A small air-distribution box rides on the back of a therapy glove, at the wrist. This part, under the box, holds it there and lets it be taken off for repair.

Datum: the middle of the box's underside, x toward the little finger, y toward the fingertips.

- The underside is flat ABS, out to 25 mm in x and 14 mm in y each way.
- Four screw wells, 5 mm across, at x ±20.5 and y ±9, must stay open.
- The glove is loop-faced fabric. It is flat on the thumb's side, but falls away from about x = 3 to 5 on.
- For x above 0 and y below 0 the fabric is cut away, and the cuff lies 2 mm deeper.
- A tug on the air hose reaches the box with up to 15 N.
- 20,000 a year, fitted by hand without heat.

Loop fabric on one side and bare ABS on the other call for self-adhesive hook tape. It is 1.5 mm thick, die-cut, and pressed on by hand after the screws are in.

The pad is 24 x 22 mm with R5.5 corners, about 500 mm². A centred pad would waste much of its area where the fabric falls away, so its middle sits at x = -5, y = 2. It then runs from x = -17 to 7 and from y = -9 to 13.

With its middle at x = -6, the left edge would just reach the line of the wells. Only the rounded corner would keep it clear of the upper one, by little more than 0.1 mm. A pad pressed on by hand can land 1 mm off, and would then cover the edge of a well that must stay open. At x = -5 there is 1.1 mm to the well, so a pad 1 mm off still leaves it open. The price is 1 mm more of the pad over the falling fabric. The model is drawn about the pad's own middle, and gives the pad's place on the box as PAD_AT.

The 15 N tug spread over 500 mm² is 3 N per cm² in shear. The right edge lies over the falling fabric, and part of the lower right corner hangs over the deeper cuff. Together that is some 80 mm² that may not catch, which raises the shear to about 3.6 N per cm². A steep tug peels instead of shearing, and that needs a test.

CAD program (CadQuery, mm):

```python
"""Box pad. The origin is the middle of its own glued face, not of the box's underside; the hooks face -Z."""

import cadquery as cq

HOOK_TAPE = 1.5
PAD_LENGTH = 24
PAD_WIDTH = 22

result = (
    cq.Workplane("XY")
    .rect(PAD_LENGTH, PAD_WIDTH)
    .extrude(-HOOK_TAPE)
    .edges("|Z")
    .fillet(5.5)
)
```
